Each of a survey aircraft's two sloping tail panels is closed by two skins. This is one of them, and it should serve both panels: below on one, on top on the other. Datum: panel root, x forward, y toward the tip, in mm.

- Edges shared with the other skin: nose x = 60(1 - (y/324)^3.2)^(1/2); rear x = -63(1 - (y/324)^2.2)^(1/1.6).
- Blocks and ribs inside follow a symmetrical four-digit section, 8.2% of the chord thick.
- The control surface hinges on a line from (-22, 24) to (-9, 237). Its nose reaches 3 mm ahead of that line, and it swings 18° each way.
- Air load: 14 N on a whole panel.
- -40 to +40 °C, painted.
- 120 a year.

Because the section is symmetrical, a skin that lies below the left panel fits on top of the right one when turned over. One forming mould therefore serves both sides.

The load is small: 14 N spread over a panel that has blocks and ribs inside. Polycarbonate of 0.5 mm holds the shape between them. It is vacuum-formed, trimmed on the router and painted. The hollow is only about 5 mm deep at the root, so the sheet hardly thins.

Inboard and outboard of the control surface, the skin's rear edge runs out in a flat land up to 4 mm wide. The two skins are bonded there, without a separate strip.

The bay for the control surface starts 4 mm ahead of the hinge line, and so leaves 1 mm to its nose. The gap is also 1 mm at both ends. Its inner corners have a 1.5 mm radius, so that cracks don't start there.

CAD program (CadQuery, mm):

```python
"""Tail skin B."""

import math
import cadquery as cq

SKIN = 0.5
LAND = 4  # bonding land at a trailing edge
TAIL_SPAN, TAIL_NOSE, TAIL_AFT, TAIL_THICK = 324, 60, 63, 0.082
TAIL_NOSE_CURVE, TAIL_AFT_CURVE = (3.2, 2), (2.2, 1.6)
RUDDER_X = -23.5
RUDDER_SWEEP = 3.5
RUDDER_Y = (24, 237)
RUDDER_NOSE = 3
RUDDER_GAP = 1


def sin(a):
    return math.sin(math.radians(a))


def cos(a):
    return math.cos(math.radians(a))


TAIL_TIP_TURN = 86


def steps(a, b, count):
    return [a + (b - a) * k / count for k in range(count + 1)]


def foil(u):
    """Half thickness of a NACA four-digit section, at the share u of its chord."""
    return 5 * (0.2969 * math.sqrt(u) - 0.126 * u - 0.3516 * u**2 + 0.2843 * u**3 - 0.1036 * u**4)


def taper(share, powers):
    return (1 - abs(share) ** powers[0]) ** (1 / powers[1])


def tail_edges(y):
    return TAIL_NOSE * taper(y / TAIL_SPAN, TAIL_NOSE_CURVE), -TAIL_AFT * taper(y / TAIL_SPAN, TAIL_AFT_CURVE)


def hollow(front, heel, edge, shape):
    """The inside of a skin at one station: its nose, the heel where it meets the parting plane, the trailing edge, and its height at any x."""
    nose, chord = front - SKIN, front - edge
    fade = math.tanh(chord / 15) ** 2  # the hollow closes at a tip
    return nose, heel, edge, lambda x: fade * chord * shape(min(max((nose - x) / (nose - heel), 0), 1))


def tail_half(y):
    front, edge = tail_edges(y)
    return hollow(front, edge + min(LAND, (front - edge) / 10), edge, lambda u: TAIL_THICK * foil(u))


TAIL_STATIONS = [TAIL_SPAN * sin(a) for a in steps(0, TAIL_TIP_TURN, 22)]


def inner_points(station, count=16):
    nose, heel, _, height = station
    return [(x := nose + (heel - nose) * (1 - cos(a)), height(x)) for a in steps(0, 90, count)]


def curve(points, y, side):
    return cq.Edge.makeSpline([cq.Vector(x, y, side * z) for x, z in points], parameters=list(range(len(points))))


def skin_section(station, y, side):
    """One skin cut across: the hollow, the wall over it, and the flat land out to the trailing edge."""
    nose, heel, edge, _ = station
    inner = inner_points(station)
    normals = [cq.Vector(b[1] - a[1], a[0] - b[0]).normalized() for a, b in zip(inner, inner[2:])]
    outer = [(nose + SKIN, 0), *((x + SKIN * n.x, z + SKIN * n.y) for (x, z), n in zip(inner[1:], normals)), (heel, SKIN)]
    lines = [(outer[-1], (edge, SKIN)), ((edge, SKIN), (edge, 0)), ((edge, 0), inner[-1]), (inner[0], outer[0])]
    lines = [cq.Edge.makeLine(cq.Vector(a[0], y, side * a[1]), cq.Vector(b[0], y, side * b[1])) for a, b in lines]
    return cq.Wire.assembleEdges([curve(outer, y, side), *lines[:3], curve(inner[::-1], y, side), lines[3]])


def skin(shape, stations, side):
    return cq.Solid.makeLoft([skin_section(shape(y), y, side) for y in stations])


def rudder_bay():
    return (
        cq.Workplane("XY")
        .box(2 * TAIL_AFT, RUDDER_Y[1] - RUDDER_Y[0] + 2 * RUDDER_GAP, 20)
        .edges("|Z")
        .fillet(1.5)
        .translate((RUDDER_NOSE + RUDDER_GAP - TAIL_AFT, sum(RUDDER_Y) / 2, 0))
        .rotate((0, 0, 0), (0, 0, 1), -RUDDER_SWEEP)
        .translate((RUDDER_X, 0, 0))
    )


side = -1

result = cq.Workplane(obj=skin(tail_half, TAIL_STATIONS, side)).cut(rudder_bay())
```
